This cap closes the left end of a benchtop robot's hollow control console and ties the console to the base's front bulkhead. Measured forward from the seam with the base and up from the underside, the console's outline runs (0, 0), (46, 0), (46, 31), (62, 36), (62, 67), (22, 105), (0, 105) mm. The console has M3 threads in its end at (18, 97) and (55, 62); the bulkhead, 9.5 mm thick just in front of the seam, has them at (4.8, 24) and (4.8, 79). A blow on the stop button puts about 50 N on this end. Sleeves and hands brush past, so nothing may stand out beyond the base's side; the console is cut to length to suit. 300 are needed a year.

The cap follows the console's outline, with 1.5 mm corners, so there is no step to catch a sleeve. Only at the seam are the console's two corners square; they show 0.6 mm past the cap's, with the base right behind them. It is a flat piece with an odd outline, and laser cutting from 5052 sheet needs no tool for it.

The screws have to lie flush. An M3 countersunk head is 6.72 mm across over a 3.4 mm hole, so the cone is 1.66 mm deep. In 1.9 mm sheet only 0.24 mm would stay under it. I take 3.04 mm, which leaves 1.4 mm.

Four holes match the threads: two hold the console, two the bulkhead. The 50 N passes through the first pair into the cap and through the second out of it, so each screw takes about 25 N. Even doubled by the blow's lever, that is nothing for M3. The cones are cut after the laser, from the outer face, and that makes this a left-hand piece.

The part in build123d (millimetres):

```python
"""Left console cap."""

from build123d import *

THICK = 3.04
PLATE = 9.53
CLEAR = {3: 3.4, 4: 4.5, 5: 5.5, 6: 6.6}
FLAT_HEAD = 6.72  # ISO 10642 M3
NOSE = [(0, 105), (-22, 105), (-62, 67), (-62, 36), (-46, 31), (-46, 0), (0, 0)]
NOSE_SCREWS = [(-18, 97), (-55, 62)]
CAP_SCREWS = [(-PLATE / 2, 24), (-PLATE / 2, 79)]
X = Vector(1, 0, 0)
DOWN = (Align.CENTER, Align.CENTER, Align.MAX)


def aim(point, way):
    """A place whose z axis points out of the work."""
    return Plane(origin=tuple(point), z_dir=way).location


def outline(points, r=0.0):
    """A face through points (x, y) or (x, y, radius); r rounds the corners that name no radius."""
    with BuildSketch() as sketch:
        Polygon(*[p[:2] for p in points], align=None)
        for radius in sorted({p[2] if len(p) > 2 else r for p in points} - {0}):
            corners = [Vector(p[:2]) for p in points if (p[2] if len(p) > 2 else r) == radius]
            fillet([v for v in sketch.vertices() if any((Vector(v) - c).length < 1e-4 for c in corners)], radius)
    face = sketch.face()
    return face if face.normal_at().Z > 0 else -face


def drill(places, d, depth):
    with Locations(*places):
        Cylinder(d / 2, depth, align=DOWN, mode=Mode.SUBTRACT)


def countersink(places, depth):
    """For ISO 10642 M3."""
    drill(places, CLEAR[3], depth)
    with Locations(*places):
        Cone(CLEAR[3] / 2, FLAT_HEAD / 2, (FLAT_HEAD - CLEAR[3]) / 2, align=DOWN, mode=Mode.SUBTRACT)


def lengthwise(section, plane, start, end):
    extrude(plane.offset(start) * section, amount=end - start, dir=plane.z_dir)


side = -1

with BuildPart() as cap:
    lengthwise(outline(NOSE, 1.5), Plane.YZ, *sorted((0, side * THICK)))
    countersink([aim((side * THICK, y, z), side * X) for y, z in NOSE_SCREWS + CAP_SCREWS], THICK)

result = cap.part
```
